If a robot's upright axis overruns, a nose on its turning column strikes this stop, which must give way before the nose breaks at 24 kN and take what it can of up to 400 J. It stands in a base pocket 22.1 by 56.1 mm and 14 mm deep, with 5.5 mm corner radii, centred 120 mm from the axis with its long side across the radius and two M8 threads 35 mm apart; the nose passes 109 to 122 mm from the axis, 24 to 38 mm above the pocket floor, and in normal use comes within 10.5 mm of the stop's middle plane. Each struck side gets a 5 mm pad centred 30 mm up, an M6 zeroing gauge with a 2 mm feeler must point at the axis 27 mm up, and we need 300 a year.

The stop is a blade meant to bend, so I mill it from soft S235, which yields a long way before it tears. The nose's path leaves 21 mm across the stop. Less two 5 mm pads that is 11, and the blade is 10 mm thick.

It is 22 mm wide and bends just above its 3 mm root fillet, 19 mm below the blow. Its plastic section is 22 × 10² / 4 = 550 mm³. It starts to bend at 235 × 550 / 19 = 6.8 kN. As it leans away, the blow moves down to the nose's lower edge, 24 mm up and only 13 mm above the bend. Even there, at a strength of 510 MPa, it passes on 510 × 550 / 13 = 21.6 kN, so the nose survives, with 10% in hand. Bent by 55° at 400 MPa on average, it takes 220 N m × 0.96 = 210 J, about half the worst case.

The 8 mm foot fits the pocket, which takes the side thrust. Two countersunk M8 hold it, their heads just clear of the fillet. The gauge's M6 thread and a 5 mm feeler hole cross the blade, well above the bending section.

The model, in CadQuery:

```python
"""A1 stop. A soft steel blade that bends over in a crash and is then replaced: it passes 22 kN at most to the column's nose, which bears 24, and takes about 210 J."""

import cadquery as cq

CLEAR = {3: 3.4, 4: 4.5, 5: 5.5, 6: 6.6, 8: 9, 10: 11, 12: 13.5}
SUNK_HEAD = {8: (17.92, 5)}  # ISO 10642: head, key
GAUGE_THREAD = 7
A1_STOP = (22, 10, 38)
A1_STOP_FOOT = (56, 8)
A1_STOP_SCREWS = [(0, -17.5), (0, 17.5)]
A1_STOP_Z = 202
A1_STOP_ROOT = 3
A1_GAUGE_Z = 229

(long, blade, high), (wide, foot) = A1_STOP, A1_STOP_FOOT

# Foot
part = (
    cq.Workplane("XY")
    .box(long, wide, foot, centered=(True, True, False))
    .edges("|Z")
    .fillet(5.5)
)

# Blade
part = part.faces(">Z").workplane(origin=(0, 0, 0)).rect(long, blade).extrude(high - foot)
part = (
    part.edges("|X")
    .edges(cq.selectors.BoxSelector((-1, -blade / 2 - 1, foot - 1), (1, blade / 2 + 1, foot + 1)))
    .fillet(A1_STOP_ROOT)
)

# Screws
part = (
    part.faces(">Z")
    .workplane(offset=foot - high, origin=(0, 0, 0))
    .pushPoints(A1_STOP_SCREWS)
    .cskHole(CLEAR[8], SUNK_HEAD[8][0], 90)
)

# Gauge cartridge and feeler
part = (
    part.faces("<X")
    .workplane(origin=(0, 0, A1_GAUGE_Z - A1_STOP_Z))
    .cboreHole(5, 6, GAUGE_THREAD + 1)
)

result = part
```
